A meter's blade, 19 mm wide and 2.4 thick, plugs into this contact and passes 200 A to an aluminium terminal. The contact stands on the terminal's flat top, which has a 6.2 mm hole for an M6 screw and, 6.5 to either side along the blade's width, a locating hole 3.1 across and 2 deep. Its top is 30 above that face. The screw threads into a loose plate, 12 wide, 20 long and 6 thick, which must lie inside and be kept from turning. A steel spring clips round the outside, 20 mm apart between its arms, with two dimples, 3.8 across at the root, 3 at the tip and 0.4 high, at 19 above the face and midway along the blade's width; it presses 100 N on each side. The blade is pushed in and pulled out by hand. That makes 80,000 contacts a year.

Copper ETP carries the current with little heat, and the separate spring keeps up the pressure if the copper relaxes. The part is blanked from 2 mm half-hard strip, folded on a multi-slide and tinned against the aluminium.

It is a U, 20 wide and 20 long, with both ends turned back inward. The round tops lead the blade in, and the 14 mm leaves stand 2.0 apart, so a 2.4 mm blade always spreads them. The two outer walls carry 200 / (2 x 20 x 2) = 2.5 A/mm2, and 3.1 at the 4 mm holes that catch the spring's dimples.

A tight 1.6 mm bend at the foot leaves 12.8 of flat floor for the 12 mm plate, and the walls stop the plate turning. Two half-sheared keys, 3 mm across and 1.2 deep, drop into the terminal's holes and set the slot square.

The model, in build123d:

```python
"""Jaw."""

from build123d import *

JAW_Z = 108
HAT_Z = 21
BLOCK_H = 50
SEAT_Z = HAT_Z + BLOCK_H
TANG_T = 7
JAW_T, JAW_R, JAW_L, JAW_GAP, JAW_LEAF, JAW_HOLE = 2, 2.5, 20, 2, 14, 6.4  # half-hard strip
JAW_W = JAW_GAP + 4 * (JAW_T + JAW_R)
JAW_H, JAW_FOOT_R = JAW_Z - SEAT_Z - TANG_T, 1.6
KEY_D = 3
KEY_H = 1.2
KEY_Y = 6.5
SPRING_Z = 19
CATCH_HOLE = 4
CATCH_IN = JAW_L / 2
UP = (Align.CENTER, Align.CENTER, Align.MIN)
DOWN = (Align.CENTER, Align.CENTER, Align.MAX)


def jaw_run(t, r, foot_r, width, height):
    return [(width / 2 - t - foot_r, 90, foot_r), (height - 2 * t - r - foot_r, 180, r), (JAW_LEAF, 0, 0)]


JAW_RUN = jaw_run(JAW_T, JAW_R, JAW_FOOT_R, JAW_W, JAW_H)


def strip(t, run, both=False):
    """Section of a bent strip that starts at the origin, lying on the x axis."""
    with BuildSketch() as section:
        with BuildLine():
            at, way = Vector(0, t / 2), Vector(1, 0)
            for flat, angle, r in run:
                if flat:
                    at = Line(at, at + way * flat) @ 1
                if angle:
                    at = JernArc(at, way, r + t / 2, angle) @ 1
                    way = way.rotate(Axis.Z, angle)
        trace(line_width=t)
        if both:
            mirror(about=Plane.YZ)
    return section.sketch


with BuildPart() as jaw:
    with BuildSketch(Plane.XZ):
        add(strip(JAW_T, JAW_RUN, both=True))
    extrude(amount=JAW_L / 2, both=True)
    Cylinder(JAW_HOLE / 2, JAW_T, align=UP, mode=Mode.SUBTRACT)
    for z, mode in ((0, Mode.ADD), (JAW_T, Mode.SUBTRACT)):
        with Locations((0, 0, z)), GridLocations(0, 2 * KEY_Y, 1, 2):
            Cylinder(KEY_D / 2, KEY_H, align=DOWN, mode=mode)
    with Locations((0, JAW_L / 2 - CATCH_IN, SPRING_Z)), PolarLocations(JAW_W / 2 - JAW_T / 2, 2):
        Cylinder(CATCH_HOLE / 2, JAW_T, rotation=(0, 90, 0), mode=Mode.SUBTRACT)

result = jaw.part
```
